Eight jack springs must be held at exact height and pitch while their tails are soldered, in a part that goes into the back of a jack; 1,440,000 are needed a year, in V-0 plastic. From the springs' middle height and the jack's catch plane, the board lies at z = -20, and the spring roots, 1.5 x 0.45 mm, lie alternately at y = +1.2 and -1.2, at 1.02 mm steps in x. The jack's rear room is 12.2 mm wide and 4.4 high at z = -8.6, widening rearward by half a degree a side; ahead of it, ways between x = 4.33 and 5.55 on each side lead to rebates 2 mm high whose rear faces lie at z = -7.6, and below the springs an opening down to y = -8.7, 9.9 mm wide and 12.2 below y = -4.5, should be mostly closed.

Solder heat runs up the tails, so the insert is glass-filled PBT, V0. Its body is 2.5 mm thick and stands on the board.

Each slot is 1.42 mm wide for a 1.5 mm root, a press fit of 0.08 mm, with a flared entry at the front. With the slots in two rows, 0.62 mm of plastic remains between neighbours; in one row they would overlap.

Two arms run forward along the jack's rails and fix the springs' height. They are 0.8 to 0.9 mm thick, but 0.6 at the tips: with its 0.4 mm barb a tip is 1.0 mm wide and passes the 1.22 mm way. Each bends 0.35 mm over 10 mm, a strain of about 0.5%. The barbs hook in front of the rebates' rear faces with 0.25 mm of play.

An apron 1.2 mm thick covers most of the opening below, leaving about 1.5 mm free on each side of its lower part. The mould parts through the middle of the arms, and a slide between them cores the slots.

CAD program (CadQuery, mm):

```python
"""Contact insert. Its body and the fronts of its arms fit the jack's drafted rails without play."""

from math import radians, tan
import cadquery as cq

DRAFT = 0.5
PLAY = 0.1
JACK_D = 20  # from a jack's flange to the board
PLUG_STOP = 6.1
STOP_T = 2.5
PINS = 8
PIN_PITCH = 1.02
STRIP = 0.45
ROOT_W = 1.5
ROOT_BITE = 0.04
CRANK = 1.2
INSERT_W, INSERT_H, INSERT_T, SLOT_LEAD, APRON_W, APRON_H, APRON_T = 12, 4.4, 2.5, 0.15, 9.6, 6.2, 1.2
ARM_X, ARM_T, ARM_H, ARM_BARB, ARM_CATCH, ARM_GAP, ARM_NOSE, ARM_R = 5.5, 0.8, 1.8, 0.4, -7.6, 0.25, 1, 0.3
ARM_TIP_T = 0.6  # an arm's tip is thinner, so that it has room to bend aside in its way through the jack


def row(count, pitch):
    return [(i - (count - 1) / 2) * pitch for i in range(count)]


PIN_SPOTS = [(x, CRANK * (-1) ** i) for i, x in enumerate(row(PINS, PIN_PITCH))]  # pins 1 to 8: x, tail's offset
INSERT_Z = INSERT_T - JACK_D
STOP_Z = -PLUG_STOP - STOP_T
LEAN = tan(radians(DRAFT))


def make_slots():
    """The insert's slots: each is a little narrower than the root that is pressed into it."""
    width = ROOT_W - 2 * ROOT_BITE
    flare = 2 * SLOT_LEAD * tan(radians(30))
    slot = (
        cq.Workplane("XY", origin=(0, 0, -JACK_D))
        .rect(width, STRIP)
        .extrude(INSERT_T - SLOT_LEAD)
        .faces(">Z")
        .workplane()
        .rect(width, STRIP)
        .workplane(offset=SLOT_LEAD)
        .rect(width + flare, STRIP + flare)
        .loft(combine=True)
        .val()
    )
    return cq.Workplane("XY").pushPoints(PIN_SPOTS).eachpoint(lambda loc: slot.moved(loc))


catch, shoulder = ARM_CATCH + ARM_GAP, STOP_Z - 2 * PLAY

insert = (
    cq.Workplane("XY", origin=(0, 0, INSERT_Z))
    .rect(INSERT_W, INSERT_H + 2 * (STOP_Z - INSERT_Z) * LEAN)
    .extrude(-INSERT_T)
)

# apron that shuts the back of the jack
apron = (
    cq.Workplane("XZ", origin=(0, -INSERT_H / 2, 0))
    .center(0, INSERT_Z - APRON_T / 2)
    .rect(APRON_W, APRON_T)
    .extrude(APRON_H, taper=2 * DRAFT)
)
insert = insert.union(apron)

# arms, which run between the jack's rails and hold the springs' height
arm = (
    cq.Workplane("XZ")
    .polyline([(ARM_X - ARM_T - PLAY, INSERT_Z), (ARM_X, INSERT_Z), (ARM_X, shoulder), (ARM_X - ARM_T, shoulder)])
    .close()
    .extrude(INSERT_H / 2, both=True)
)
insert = insert.union(arm).union(arm.mirror("YZ"))
insert = (
    insert.edges("|Y")
    .filter(lambda e: abs(e.Center().z - INSERT_Z) < PLAY and abs(abs(e.Center().x) - ARM_X) < PLAY)
    .fillet(ARM_R)
)

# their barbed tips
tip = (
    cq.Workplane("XZ")
    .polyline([
        (ARM_X - ARM_TIP_T, shoulder), (ARM_X, shoulder), (ARM_X, catch), (ARM_X + ARM_BARB, catch),
        (ARM_X + ARM_BARB, catch + 2 * PLAY), (ARM_X, catch + ARM_NOSE), (ARM_X - ARM_TIP_T, catch + ARM_NOSE),
    ])
    .close()
    .extrude(ARM_H / 2, both=True)
)
insert = insert.union(tip).union(tip.mirror("YZ"))

result = insert.cut(make_slots())
```
